- This is the load-bearing floor of one module in a switchgear building, through which three feeder cables rise.
- Datum: the module's middle; x runs across the building and y along it. The module is 4,500 x 2,250 mm.
- It lies on a welded steel frame: rims 64 mm wide along all four edges, and joists 40 mm wide that begin at x = -1,000, 0 and 1,000 mm.
- Posts 100 mm square fill the module's corners.
- Cables of 70 mm diameter pass at x = 2,000 mm and y = 562.5, -187.5 and -937.5 mm, through 110 mm openings in the layers above and below.
- A thin tread sheet on top is held by M5 screws at (-150, -800) and (150, 800).
- Cubicles and their earth bar are welded to it between x = 2,112 and 2,144 mm.
- One foot may press with 1.5 kN anywhere.
- 40 a year.

**Material.** The cubicles are earthed through their welds to this floor, so it is mild steel, painted after welding.

**Thickness.** In the aisle the joists leave 960 mm clear. If a strip as wide as its span carries the foot, the stress is 1.5 x 1,500/4² = 141 MPa. A 3 mm plate would see 250 MPa, above the 235 MPa yield, so the plate is 4 mm.

**Outline.** It is one laser-cut sheet of 4,480 x 2,250 mm, notched at the corners for the posts. It stops 10 mm short of the module's edge at both ends, which leaves a ledge on the rim for the weld. Along the joints it reaches the edge and meets the next deck.

**Holes.** Three of 110 mm leave 20 mm round each cable. Two are tapped M5 straight into the plate, where 4 mm gives five turns of thread, so no nuts are needed under a floor that is closed from below.

The part in build123d (millimetres):

```python
"""Fourth floor deck."""

from build123d import *

MODULE, MODULES, WIDTH = 2250, 6, 4500
HALF_M, HALF_W, HALF_L = MODULE / 2, WIDTH / 2, MODULES * MODULE / 2
MODULE_Y = [-HALF_L + HALF_M + i * MODULE for i in range(MODULES)]
SIDES = (-1, 1)
CHANNEL_H = 160
DECK_T = 4
TREAD_SCREWS = [(-150, -800), (150, 800)]
POST = 100
ENTRY_MODULES = (1, 4)
BAY = 750
WIDE_BAY = 1125
FILLER = 375
AISLE = 1700
ROW_START = MODULE_Y[ENTRY_MODULES[1]] + WIDE_BAY / 2  # each incomer stands under its line entry
LONG_ROW = ["incomer 1", "auxiliary", "feeder 1", "feeder 2", "feeder 3", "feeder 4", "tie 1", "tie 2", "incomer 2"]  # as many as six modules take
LONG_ROW_X = [WIDE_BAY / 2, *[WIDE_BAY + (i + 0.5) * BAY for i in range(7)], 1.5 * WIDE_BAY + 7 * BAY + FILLER]
BRIDGE_Y = ROW_START - LONG_ROW_X[LONG_ROW.index("tie 2")]
TAIL_Y = 1130
CABLE_Y = TAIL_Y + 20
CABLE_HOLE = 110
CABLE_X = AISLE / 2 + CABLE_Y
CABLE_HOLES = {3: [(CABLE_X, ROW_START - x - MODULE_Y[3]) for x in LONG_ROW_X[2:5]],
               2: [(CABLE_X, ROW_START - LONG_ROW_X[5] - MODULE_Y[2]), (-CABLE_X, BRIDGE_Y + BAY - MODULE_Y[2])]}
CUT = Mode.SUBTRACT


def poly(*points):
    return Face(Wire.make_polygon([Vector(*p) for p in points]))


def rect(u0, u1, v0, v1, r=0):
    face = poly((u0, v0), (u1, v0), (u1, v1), (u0, v1))
    return face.fillet_2d(r, face.vertices()) if r else face


def pad(w, h, u=0, v=0, r=0):
    """A rectangle about its middle."""
    return rect(u - w / 2, u + w / 2, v - h / 2, v + h / 2, r)


def disc(d, u=0, v=0):
    return Face(Wire.make_circle(d / 2, Plane((u, v, 0))))


def extrude_on(plane, sketch, start, end, mode=Mode.ADD):
    faces = sketch if isinstance(sketch, list) else [sketch]
    extrude([plane.offset(min(start, end)) * face for face in faces], abs(end - start), dir=plane.z_dir, mode=mode)


def extrude_z(sketch, z0, z1, mode=Mode.ADD):
    """The sketch is drawn in (x, y)."""
    extrude_on(Plane.XY, sketch, z0, z1, mode)


def cut_cable_holes(module):
    """The two middle modules have a hole through the floor under each feeder"""
    if module in CABLE_HOLES:
        extrude_z([disc(CABLE_HOLE, *at) for at in CABLE_HOLES[module]], 0, CHANNEL_H, CUT)


def post_notches():
    return [pad(2 * POST, 2 * POST, sx * HALF_W, sy * HALF_M) for sx in SIDES for sy in SIDES]


module = 3

with BuildPart() as deck:
    extrude_z(pad(WIDTH - 20, MODULE), 0, DECK_T)
    extrude_z(post_notches() + [disc(5, *at) for at in TREAD_SCREWS], 0, DECK_T, CUT)
    cut_cable_holes(module)

result = deck.part
```
